Three times in each robot, 90 times a year, a connection must pass through the 2 mm stainless wall between a disinfectant tank and its pump room. On the pump side, the datum face takes fittings with a G3/8 male thread 10 mm long and a flat seal; on the tank side, two of the three places take a 12 mm stainless pipe that is welded in, and the third takes a level sensor whose 8 mm probe reaches 38 mm in from the datum. Pump pressure is 4 bar, with peaks of 8, and the joint must not leak into the pump room or turn when a fitting is tightened.

One socket serves all three places if its bore lets the probe through. A 9 mm bore does that and also feeds the pipe, which has the same bore if its wall is 1.5 mm.

On the pump side there is 12 mm of G3/8 thread for the 10 mm stems, with the core drilled to 17. The flange is 27 mm across, which gives the flat seal a land about 5 mm wide, and 6 mm thick. Its back stops against the wall and sets the depth.

The body is 22 mm in diameter and 30 mm long overall. Around the thread 2.7 mm of wall remains, and 8 bar stresses it by 0.8 × 16.7 / (2 × 2.7) = 2.5 MPa. At the tank end, a 12.2 mm seat 6 mm deep holds the pipe straight for welding.

It is turned from 304 bar, so it welds to wall and pipe. The weld closes the joint and keeps the socket from turning.

CAD program (build123d, mm):

```python
"""Bulkhead socket."""

from build123d import *

G38 = (16.66, 1.337)
PIPE_ENTRY = 6
PIPE_HOLE = 12.2
SOCKET_D, SOCKET_FLANGE, SOCKET_FLANGE_T, SOCKET_L, SOCKET_BORE = 22, 27, 6, 30, 9


def section(corners):
    """The half section of a round piece through corners (r, z) or (r, z, chamfer)."""
    points = []
    for before, corner, after in zip([corners[-1], *corners], corners, [*corners[1:], corners[0]]):
        here = Vector(*corner[:2])
        points += [here + (Vector(*c[:2]) - here).normalized() * corner[2] for c in (before, after)] if len(corner) == 3 else [here]
    return Face(Wire.make_polygon([(p.X, 0, p.Y) for p in points]))


SOCKET_CORE, SOCKET_TAP, SOCKET_DRILLED = 15.25, 12, 17

bore, core = SOCKET_BORE / 2, SOCKET_CORE / 2
with BuildPart() as socket:
    revolve(section([(G38[0] / 2, 0), (SOCKET_FLANGE / 2, 0, 0.5), (SOCKET_FLANGE / 2, -SOCKET_FLANGE_T), (SOCKET_D / 2, -SOCKET_FLANGE_T), (SOCKET_D / 2, -SOCKET_L, 1),
                     (PIPE_HOLE / 2, -SOCKET_L), (PIPE_HOLE / 2, PIPE_ENTRY - SOCKET_L), (bore, PIPE_ENTRY - SOCKET_L), (bore, -SOCKET_DRILLED),
                     (core, -SOCKET_DRILLED), (core, -SOCKET_TAP), (G38[0] / 2, -SOCKET_TAP)]), Axis.Z)

result = socket.part
```
